This enclosure holds a bench furnace's controls and carries its hot drum, 80 N, on M3 pillars at (±86,±68); positions are in mm from the top's centre, x/y (rearwards) on top and x/height on the walls. The front takes a controller (45 +0.6 square) at (−54,−38), a switch (22 × 28) at (64.5,−48) and a 70 × 33 nameplate at (12,−48) on 2 mm rivets 63 × 26 apart; the rear takes a C14 inlet (27.5 × 20, M3 screws 40 apart) at (65,−70), a 12 mm fuse holder, its key at the top, at (72,−38), an M4 earth stud at (20,−70) and a 9 W heat sink on M4 screws at (−85,−48) and (−15,−48). Through the top pass a 6 mm probe at centre, 8 mm sleeves at (49,±10) and an earth wire in a grommet for a 14 mm hole at (28,72), and beneath it units hang from M3 points at (±16,0), (49,0), (−18,−58), (58,−58), (78,−32), (78,14), (28,50), (−10,50), (−48,−16) and (−78,14); a 1.2 mm bottom cover, which stands on four feet, takes M4 screws at (±60,±109), and 3,000 are needed yearly.

Everything but the bottom cover fixes to one top and two walls, so I fold front, rear and sides down from a single sheet of 1.2 mm DC01. It is turret punched, bent to one inside radius of 1.2 mm and powder coated. No tooling of its own is needed at 3,000 a year.

- Size: 220 × 240 mm, 103 mm high at the front.
- The drum's pillars stand 24 mm in from the side walls, which stiffen the top, so it hardly bends. The sides end free; the front and rear walls carry the load down to the cover and its feet.
- Lips 18 mm wide at front and rear take the bottom cover. The sides run 2 mm lower and hide its 1.2 mm edge.
- The controller opening is 45.3 mm, still over 45 mm after coating.
- Sheet this thin holds little thread, so the M3 hanging points and the cover's M4 points are holes for clinch nuts, 4.2 and 5.4 mm. These, the inlet's two and the earth stud's 4 mm hole are masked before coating, 10 mm across on both faces: powder 0.08 mm thick would close 4.2 mm to 4.04 mm, too tight for the nuts, and part the earth lug from the steel.
- Each side has 13 slots, 40 × 4 mm, to let warm air out and keep fingers from live parts.

The part in build123d (millimetres):

```python
"""Housing."""

from math import cos, radians, sin
from build123d import *

SHEET = 1.2
BEND = 2 * SHEET  # outside radius
BOX_W, BOX_H, SIDE_H = 220, 103, 105
BOX_D, LIP = 240, 18  # depth, and the lips that carry the bottom panel
CLEAR = {3: 3.4, 4: 4.5}  # clearance holes for M3 and M4
CLINCH = {3: 4.2, 4: 5.4}  # holes for self-clinching nuts
VENT_L, VENT_W, VENT_PITCH = 40, 4, 10
SIDE_VENTS = [(VENT_PITCH * i, -45) for i in range(-6, 7)]
PANEL_SCREWS = [(x, y) for x in (-60, 60) for y in (-109, 109)]
CONTROLLER_AT = (-54, -38)
CONTROLLER_CUT = 45.3
SWITCH_AT = (64.5, -48)
SWITCH_CUT = (22.2, 28.2)
PLATE_AT = (12, -48)
PLATE_W = 70
PLATE_H = 33
RIVET_HOLE = 2.3
RIVETS = [(i * (PLATE_W / 2 - 3.5), j * (PLATE_H / 2 - 3.5)) for i in (-1, 1) for j in (-1, 1)]
INLET_AT = (65, -70)
INLET_CUT = (27.5, 20)
INLET_SCREWS = [(-20, 0), (20, 0)]
FUSE_AT = (72, -38)
FUSE_HOLE = 12.5
FUSE_KEY = [(0, FUSE_HOLE / 2)]  # notch that keeps the holder from turning
STUD_AT = (20, -70)
STUD_HOLE = 4
SINK_AT = (-50, -48)
SINK_W = 56
SINK_FOOT = 14
SINK_SCREWS = [(i * (SINK_W + SINK_FOOT) / 2, 0) for i in (-1, 1)]
DECK_SCREWS = [(x, y) for x in (-86, 86) for y in (-68, 68)]
PROBE_HOLE = 9
PROBE_SCREWS = [(-16, 0), (16, 0)]
LIMIT_AT = (20, -58)
LIMIT_SCREWS = [(-38, 0), (38, 0)]
EARTH_AT, LEAD_HOLE = (0, 72), 10
GROMMET_AT = (28, EARTH_AT[1])
GROMMET_HOLE = 14
MOUNT_REACH = 8
TIES = {"front": ((86, -32), 90), "rear": ((86, 14), 90), "block": ((28, 42), 0), "relay": ((-10, 42), 0),  # place and angle, for mains
        "sensor": ((-48, -24), 0), "drive": ((-86, 14), -90)}  # and for signals
MOUNT_SCREWS = [(x - MOUNT_REACH * sin(radians(a)), y + MOUNT_REACH * cos(radians(a))) for (x, y), a in TIES.values()]
LEADS = [(49, -10), (49, 10)]
BLOCK_AT = (LEADS[0][0], 0)
TOP_NUTS = [*PROBE_SCREWS, BLOCK_AT, *[(LIMIT_AT[0] + x, LIMIT_AT[1] + y) for x, y in LIMIT_SCREWS], *MOUNT_SCREWS]
DOWN = (Align.CENTER, Align.CENTER, Align.MAX)
FRONT = Plane.XZ.offset(BOX_D / 2)  # outer face, looking out
REAR = Plane.XZ.offset(SHEET - BOX_D / 2)  # inner face, looking in


def around(at, spots):
    return [(at[0] + x, at[1] + y) for x, y in spots]


def channel(width, leg, t):
    """Section of a sheet bent down at both sides to an inside radius of t."""
    with BuildSketch() as section:
        with Locations((0, -leg)):
            RectangleRounded(width, 2 * leg, 2 * t)
            RectangleRounded(width - 2 * t, 2 * (leg - t), t, mode=Mode.SUBTRACT)
        Rectangle(width, leg, align=(Align.CENTER, Align.MAX), mode=Mode.INTERSECT)
    return section.sketch


def holes(face, spots, d):
    with Locations(face), Locations(*spots):
        Hole(d / 2, BEND)


with BuildPart() as housing:
    with BuildSketch(Plane.YZ):  # front, top, rear and lips
        with Locations((0, -BOX_H / 2)):
            RectangleRounded(BOX_D, BOX_H, BEND)
            RectangleRounded(BOX_D - 2 * SHEET, BOX_H - 2 * SHEET, SHEET, mode=Mode.SUBTRACT)
        with Locations((0, -BOX_H)):
            Rectangle(BOX_D - 2 * LIP, 2 * BEND, mode=Mode.SUBTRACT)
    extrude(amount=BOX_W / 2 - BEND, both=True)
    with BuildSketch(Plane.XZ):  # sides, which run on past the front and rear walls' edges
        add(channel(BOX_W, SIDE_H, SHEET))
    extrude(amount=BOX_D / 2 - BEND, both=True)
    with Locations((0, 0, -BEND)), GridLocations(BOX_W - SHEET, 0, 2, 1):
        Box(SHEET, BOX_D, SIDE_H - BEND, align=DOWN)
    with BuildSketch(Plane.YZ), Locations(*SIDE_VENTS):
        SlotOverall(VENT_L, VENT_W, rotation=90)
    extrude(amount=BOX_W, both=True, mode=Mode.SUBTRACT)
    with BuildSketch(FRONT):
        with Locations(CONTROLLER_AT):
            Rectangle(CONTROLLER_CUT, CONTROLLER_CUT)
        with Locations(SWITCH_AT):
            Rectangle(*SWITCH_CUT)
    extrude(amount=-SHEET, mode=Mode.SUBTRACT)
    holes(FRONT, around(PLATE_AT, RIVETS), RIVET_HOLE)
    with BuildSketch(REAR), Locations(INLET_AT):
        Rectangle(*INLET_CUT)
    extrude(amount=-SHEET, mode=Mode.SUBTRACT)
    holes(REAR, around(INLET_AT, INLET_SCREWS), CLINCH[3])
    holes(REAR, [FUSE_AT], FUSE_HOLE)
    holes(REAR, around(FUSE_AT, FUSE_KEY), RIVET_HOLE)
    holes(REAR, [STUD_AT], STUD_HOLE)
    holes(REAR, around(SINK_AT, SINK_SCREWS), CLEAR[4])
    holes(Plane.XY, DECK_SCREWS, CLEAR[3])
    holes(Plane.XY, LEADS, LEAD_HOLE)
    holes(Plane.XY, [(0, 0)], PROBE_HOLE)
    holes(Plane.XY, [GROMMET_AT], GROMMET_HOLE)
    holes(Plane.XY, TOP_NUTS, CLINCH[3])
    holes(Plane.XY.offset(-BOX_H), PANEL_SCREWS, CLINCH[4])

result = housing.part
```
